The lower jaw of a talking figure opens 20° at 250°/s about a sideways axis, the datum here, and carries a row of teeth and a clear chin cover; 12 are needed a year. On the right a 2 N m servo disc faces outward 58.9 mm from the middle, with M3 threads 7 mm above and below the axis, and on the left a 5 mm shoulder screw stands out 16 mm from a skull plate whose outer face is at 47 mm. The teeth sit on a level face 58 mm below the axis, with screws 46 mm forward and 14 mm to each side, and bite 80 mm from the axis, while the chin cover's inside is flat at 70.4 mm forward and 73 mm down, with screws 9 mm to each side.

A horseshoe with two arms that curve in from wide pivots has no flat blank to start from, so it is printed in PA12 powder. Nylon is also light, which helps a fast jaw, and takes thread-forming screws.

The horseshoe is 7 mm thick and supports the teeth. A block at the front, with two pilot holes, takes the chin cover. The arms are 3 mm thick and run outside the skull plates up to 24 mm discs. The right disc bolts to the servo. The left one has a 12 mm boss reaching in to within 0.3 mm of the skull plate, so it turns on the shoulder screw without wobbling.

A stalled servo bites with 2 / 0.08 = 25 N. The left disc turns freely, so the driven arm carries nearly the whole 2 N m. Halfway up, that bends it with at most 2000 / 54 = 37 MPa. This is acceptable for PA12 in a rare event, but not as a steady load.

The model, in build123d:

```python
"""Jaw. X is forward, Y to the figure's left, Z up; the axis it turns about runs along Y through x = 22, z = 68."""

import math
from build123d import *

CLEAR = {2: 2.4, 3: 3.4, 4: 4.5, 5: 5.5, 6: 6.6, 8: 9, 10: 11}
PILOT = {2: 1.6, 2.2: 1.7, 2.9: 2.3}  # for thread-forming screws in nylon
X, Y, Z = Vector(1, 0, 0), Vector(0, 1, 0), Vector(0, 0, 1)
SKULL_Y = 44
SKULL_T = 3
JAW_AT = (22, 68)
JAW_T = 3
JAW_BAR = (3, 10)
TEETH_SCREWS = [(68, -14), (68, 14)]
CHIN_SCREWS, CHIN_LAND = (-9, 9), (94, -5)
HEAD_WALL = 1.6
STANDARD = dict(case=(40.4, 20), off=-10.1, ears=54.5, holes=[(x, y) for x in (-34.85, 14.65) for y in (-5, 5)], hole=3.4, down=26.7, up=10, boss=(13, 11.6), spline=5.9, face=17.4)
EAR_T, JAW_HORN = 2.5, 7
JAW_FACE = SKULL_Y - EAR_T + STANDARD["face"]


def at_height(spots, z):
    return [(x, y, z) for x, y in spots]


def rod(start, along, d, length, mode=Mode.ADD):
    add(Solid.make_cylinder(d / 2, length, Plane(start, z_dir=along)), mode=mode)


def block(xs, ys, zs, mode=Mode.ADD):
    add(Solid.make_box(*(abs(b - a) for a, b in (xs, ys, zs)), Plane((min(xs), min(ys), min(zs)))), mode=mode)


def drill(spots, along, d, depth, point=False):
    """Holes from spots along a direction; a blind one ends in the drill's point."""
    tools = [Solid.make_cylinder(d / 2, depth, Plane(p, z_dir=along)) for p in spots]
    if point:
        tools += [Solid.make_cone(d / 2, 0, 0.3 * d, Plane(Vector(p) + along * depth, z_dir=along)) for p in spots]
    add(tools, mode=Mode.SUBTRACT)


def rounded(points, r):
    """A polygon whose corners are rounded; a third figure at a point is that corner's own radius."""
    points, edges, ends = [(Vector(p[0], p[1]), p[2] if len(p) > 2 else r) for p in points], [], []
    for (a, _), (b, radius), (c, _) in zip(points[-1:] + points, points, points[1:] + points[:1]):
        u, v = (a - b).normalized(), (c - b).normalized()
        half = math.acos(max(-1, min(1, u.dot(v)))) / 2
        leg = min(radius / math.tan(half), 0.49 * (a - b).length, 0.49 * (c - b).length)
        if leg > 0.05:
            edges.append(Edge.make_tangent_arc(b + u * leg, -u, b + v * leg))
        ends.append((b + u * leg, b + v * leg) if leg > 0.05 else (b, b))
    edges += [Edge.make_line(p[1], q[0]) for p, q in zip(ends, ends[1:] + ends[:1])]
    face = Face(Wire.combine(edges)[0])
    return face if face.normal_at().Z > 0 else -face


(x, z), (low, high), thick = JAW_AT, JAW_BAR, JAW_T
strut = [(z, x, JAW_FACE, 9), (42, 31, JAW_FACE - 6, 6), (22, 41, 46, 6), (high - 2, 50, 37, 6)]  # height, x, inner face, half width
with BuildPart() as jaw:
    with BuildSketch(Plane.XY.offset(low)):
        add(rounded([(42, -43), (62, -41), (84, -18), (84, 18), (62, 41), (42, 43), (42, 31), (60, 20), (60, -20), (42, -31)], 8))
    extrude(amount=high - low)
    block((76, CHIN_LAND[0] - HEAD_WALL), (-13, 13), (CHIN_LAND[1] - 4, CHIN_LAND[1] + 6))
    block((76, 84), (-13, 13), (CHIN_LAND[1], low + 1))
    for s in (1, -1):
        rod((x, s * JAW_FACE, z), Y * s, 24, thick)
        add(Solid.make_loft([Wire.make_polygon([(u + a * w, s * (y + b * thick), h) for a, b in ((-1, 0), (1, 0), (1, 1), (-1, 1))]) for h, u, y, w in [strut[0], (z - 12, x + 4, JAW_FACE, 7), *strut[1:]]], ruled=True))
    rod((x, JAW_FACE, z), -Y, 12, JAW_FACE - SKULL_Y - SKULL_T - 0.3)
    drill([(x, 0, z)], Y, 5.3, 70)
    drill([(x, 0, z + s * JAW_HORN) for s in (1, -1)], -Y, CLEAR[3], 70)
    drill(at_height(TEETH_SCREWS, low), Z, CLEAR[3], high - low)
    drill([(CHIN_LAND[0], y, CHIN_LAND[1]) for y in CHIN_SCREWS], -X, PILOT[2.9], 12)

result = jaw.part
```
